- Carries the mains switchgear in the base of a mobile disinfection tower. It is fitted and wired on the bench, then set in place as one unit.
- Datum: the middle of four tapped M4 holes in the steel floor plate, at x = ±145 and y = ±35. Their screws are driven from above.
- A DIN rail, 35 mm wide and 190 long, lies along x with its middle at x = −30, y = 0. Its two M4 screws are 150 mm apart.
- A mains filter with a foot 88 mm long across the tray sits at x = 98. Its two M4 screws are at y = ±38.
- Both sit on one level face, and their screws also go in from above.
- Load: about 1 kg of equipment, with jolts from rolling over floor joints.
- Dry, warm air; the tray must not insulate the equipment from earth.
- Quantity: 300 a year.

Screws driven from above into thin sheet need nuts that stay put, and those need room underneath. A flat plate on the floor would leave none. I fold a hat section from 2 mm 5052, which bends well and takes pressed-in clinch nuts.

The top is 264 × 110 mm and stands 18 mm high. Below it 16 mm stay free, ample for the nuts and screw ends. Four 5.4 mm holes take the M4 clinch nuts for rail and filter.

The feet turn outward, so their screws stay in reach beside the equipment. Four bends lie between the two rows of foot screws, and their errors add up along x. The foot holes are therefore slots, 6.5 × 4.5 mm, long in that direction.

Laser cutting and a brake need no tool of their own at 300 a year.

The part in FreeCAD (millimetres):

```python
"""Mains tray. A hat section; its top face is z = 0."""

import math

import FreeCAD as App
import Part
from FreeCAD import Vector

ALU_T = 2  # the tray's sheet and inner bend radius are both ALU_T
TRAY_L = 264
TRAY_W = 110
TRAY_H = 18
TRAY_FOOT = 18
TRAY_SCREW_X = 145
TRAY_SCREW_Y = 35
RAIL_X = -30
RAIL_PITCH = 150
MAINS_FILTER_X, MAINS_FILTER_PITCH = 98, 76
CLEAR = {4: 4.5, 6: 6.6, 12: 12.5}
CLINCH_HOLE = 5.4


def arc(hinge, r, start, end):
    """The arc about hinge, seen along y, between two angles in degrees from +x towards +z."""
    points = []
    for angle in (start, (start + end) / 2, end):
        a = math.radians(angle)
        points.append(hinge + Vector(r * math.cos(a), 0, r * math.sin(a)))
    return Part.Arc(*points).toShape()


def line(x1, z1, x2, z2):
    """A straight edge of the section, at the tray's -y end."""
    return Part.LineSegment(Vector(x1, -TRAY_W / 2, z1), Vector(x2, -TRAY_W / 2, z2)).toShape()


def slot(x, y, length, width):
    """A cutter through the foot for a slot along x, of that overall length."""
    r, h, z = width / 2, (length - width) / 2, -TRAY_H - 1
    a, b = Vector(x - h, y - r, z), Vector(x + h, y - r, z)
    c, d = Vector(x + h, y + r, z), Vector(x - h, y + r, z)
    outline = Part.Wire([
        Part.LineSegment(a, b).toShape(),
        Part.Arc(b, Vector(x + h + r, y, z), c).toShape(),
        Part.LineSegment(c, d).toShape(),
        Part.Arc(d, Vector(x - h - r, y, z), a).toShape(),
    ])
    return Part.Face(outline).extrude(Vector(0, 0, ALU_T + 2))


TRAY_NUTS = [Vector(RAIL_X + s * RAIL_PITCH / 2, 0, 0) for s in (-1, 1)] + [Vector(MAINS_FILTER_X, s * MAINS_FILTER_PITCH / 2, 0) for s in (-1, 1)]

flat, wall = TRAY_L / 2 - 2 * ALU_T, TRAY_H - 4 * ALU_T
side = TRAY_L / 2  # outer face of the wall
foot = side + ALU_T  # where the flat of the foot begins
tip = foot + TRAY_FOOT
down = Vector(flat, -TRAY_W / 2, -2 * ALU_T)
out = Vector(foot, -TRAY_W / 2, -2 * ALU_T - wall)

# Half of the hat section
section = Part.Wire([
    line(0, 0, flat, 0),
    arc(down, 2 * ALU_T, 90, 0),
    line(side, down.z, side, out.z),
    arc(out, ALU_T, 180, 270),
    line(foot, ALU_T - TRAY_H, tip, ALU_T - TRAY_H),
    line(tip, ALU_T - TRAY_H, tip, -TRAY_H),
    line(tip, -TRAY_H, foot, -TRAY_H),
    arc(out, 2 * ALU_T, 270, 180),
    line(side - ALU_T, out.z, side - ALU_T, down.z),
    arc(down, ALU_T, 0, 90),
    line(flat, -ALU_T, 0, -ALU_T),
    line(0, -ALU_T, 0, 0),
])
half = Part.Face(section).extrude(Vector(0, TRAY_W, 0))

# Outer corners of the foot
corners = [
    e for e in half.Edges
    if abs(e.CenterOfMass.x - tip) < 1e-4 and abs(abs(e.CenterOfMass.y) - TRAY_W / 2) < 1e-4
]
half = half.makeFillet(4, corners)
half = half.cut([slot(TRAY_SCREW_X, s * TRAY_SCREW_Y, CLEAR[4] + 2, CLEAR[4]) for s in (-1, 1)])

tray = half.fuse(half.mirror(Vector(0, 0, 0), Vector(1, 0, 0))).removeSplitter()
tray = tray.cut([Part.makeCylinder(CLINCH_HOLE / 2, ALU_T + 2, p - Vector(0, 0, ALU_T + 1)) for p in TRAY_NUTS])

result = tray
Part.show(result)
```
